Both flanks of a robot's forearm are open trays with a belt drive inside, and each needs a lid that keeps out water at 1 m depth. Measured in mm along the forearm (x) and across it (z), the rim follows (83, ±43, R5), arcs of R800 about (190, ±752) and (320, 0, R38.5), drawn 1 inside, and its land is 3.5 wide. M3 threads, 7 deep, lie at (352.5, 0), (85.5, ±42), (195, ±42), (258, ±39), (298, ±35) and (336, ±28.5). A foam seal, with a steel ring in it at each screw, holds the lid 1 mm off the rim. The pulleys stand 1.8 mm proud of the rim, and the folded forearm rolls so close past the upper arm that the lid's outer face must stay within 5 mm of the rim; only the heads of its M3 screws, 3 high and set in from the edge, may stand beyond. Two an arm make 8,000 a year.

There are 5 mm between rim and outer limit, and the pulleys take 1.8 of them. The lid is therefore a nearly flat plate, 3.5 thick at its edge, which ends 4.5 above the rim. A recess of 1.5 inside brings the clearance over the pulleys to 0.7; a plain 3.5 plate would touch them.

The recess leaves 2 mm of metal. Water at 10 kPa on the free width of 87 mm bends it by 0.14 mm, with its edges taken as hinged. The foam is soft, so the edges sink too between screws up to 110 mm apart: by 0.26 mm if the screws alone carry the lid. That makes 0.4 mm at most, and leaves 0.3 over the pulleys.

Rim and threads are symmetrical about the forearm's axis, so one shape fits both flanks, and 8,000 a year pay for a pressure die. It casts the recess, the eleven screw holes (3.4 outside, slightly wider inside) and the islands round them in one shot, with 2.5° of draft at the edge. The edge land is 3.5 wide, like the rim's. Two small round dimples mark the outer face near the tip.

The model, in CadQuery:

```python
"""Forearm cover. Its y is the brief's z, across the forearm; z = 0 is the land on the seal, 1 above the rim, and z points outward."""

from math import acos, atan2, cos, hypot, pi, radians, sin, tan
import cadquery as cq

SIDES = (1, -1)
FOREARM = 320
DRAFT = 1.2
COVER_DRAFT = 2.5
WALL = 4.5
GASKET = 1
FORE_REAR = 79
FORE_TIP_R = 38.5
FORE_RIM = 47
FORE_HALF = 51.5
FORE_SIDE = [(FORE_REAR + 4, -43, 5), (190, 752, 800), (FOREARM, 0, FORE_TIP_R), (190, -752, 800), (FORE_REAR + 4, 43, 5)]
FORE_COVER_SCREWS = [(352.5, 0), *[(x, s * z) for x, z in ((85.5, 42), (195, 42), (258, 39), (298, 35), (336, 28.5)) for s in SIDES]]
CLEARANCE = {3: 3.4, 4: 4.5, 5: 5.5, 6: 6.6, 10: 11}


def corners(circles, inset=0.0, least=1.0):
    """Start, middle and end of each arc of an outline that is drawn inset further in."""
    normals = []
    for (u0, v0, r0), (u1, v1, r1) in zip(circles, circles[1:] + circles[:1]):
        normals.append(atan2(v1 - v0, u1 - u0) - acos((r0 - r1) / hypot(u1 - u0, v1 - v0)))
    arcs = []
    for (u, v, r), a, b in zip(circles, normals[-1:] + normals, normals):
        sweep_angle = (b - a) % (2 * pi)
        radius = max(r - inset, min(least, r))
        middle = a + sweep_angle / 2
        shift = (r - inset - radius) / cos(sweep_angle / 2) if radius != r - inset else 0
        u, v = u + shift * cos(middle), v + shift * sin(middle)
        arcs.append([(u + radius * cos(t), v + radius * sin(t)) for t in (a, middle, a + sweep_angle)])
    return arcs


def outline(circles, z, inset=0.0, least=1.0):
    arcs = corners(circles, inset, least)
    wire = cq.Workplane("XY", origin=(0, 0, z)).moveTo(*arcs[0][0])
    for arc, following in zip(arcs, arcs[1:] + arcs[:1]):
        wire = wire.threePointArc(arc[1], arc[2]).lineTo(*following[0])
    return wire.close().val()


def prism(circles, height, inset, draft, least=1.0):
    """An outline drawn up from z = 0, narrowing with the draft."""
    wires = [outline(circles, z, inset + z * tan(radians(draft)), least) for z in (0, height)]
    return cq.Workplane(obj=cq.Solid.makeLoft(wires, True))


def cones(spots, radius, start, end, draft):
    """Round tools with the given radius at start, narrowing with the draft towards end."""
    height = abs(end - start)
    cone = cq.Solid.makeCone(
        radius,
        radius - height * tan(radians(draft)),
        height,
        cq.Vector(0, 0, start),
        cq.Vector(0, 0, 1 if end > start else -1),
    )
    return cq.Workplane("XY").pushPoints(spots).eachpoint(lambda loc: cone.moved(loc))


FORE_COVER, FORE_RECESS = FORE_HALF - FORE_RIM - GASKET, 1.5

cover = prism(FORE_SIDE, FORE_COVER, FORE_RIM * tan(radians(DRAFT)), COVER_DRAFT).faces(">Z").edges().fillet(1.5)

recess = prism(FORE_SIDE, FORE_RECESS, WALL, 8, least=3)
recess = recess.cut(cones(FORE_COVER_SCREWS, 4.2, 0, FORE_RECESS, -8))
cover = cover.cut(recess)

cover = cover.cut(cones(FORE_COVER_SCREWS, CLEARANCE[3] / 2, FORE_COVER, 0, -2))

dimples = [(FOREARM - 1, s * 26) for s in SIDES]
cover = cover.cut(cones(dimples, 4, FORE_COVER, FORE_COVER - 0.5, 20))
cover = cover.cut(cones(dimples, 1.2, FORE_COVER, FORE_COVER - 0.9, 20))

result = cover
```
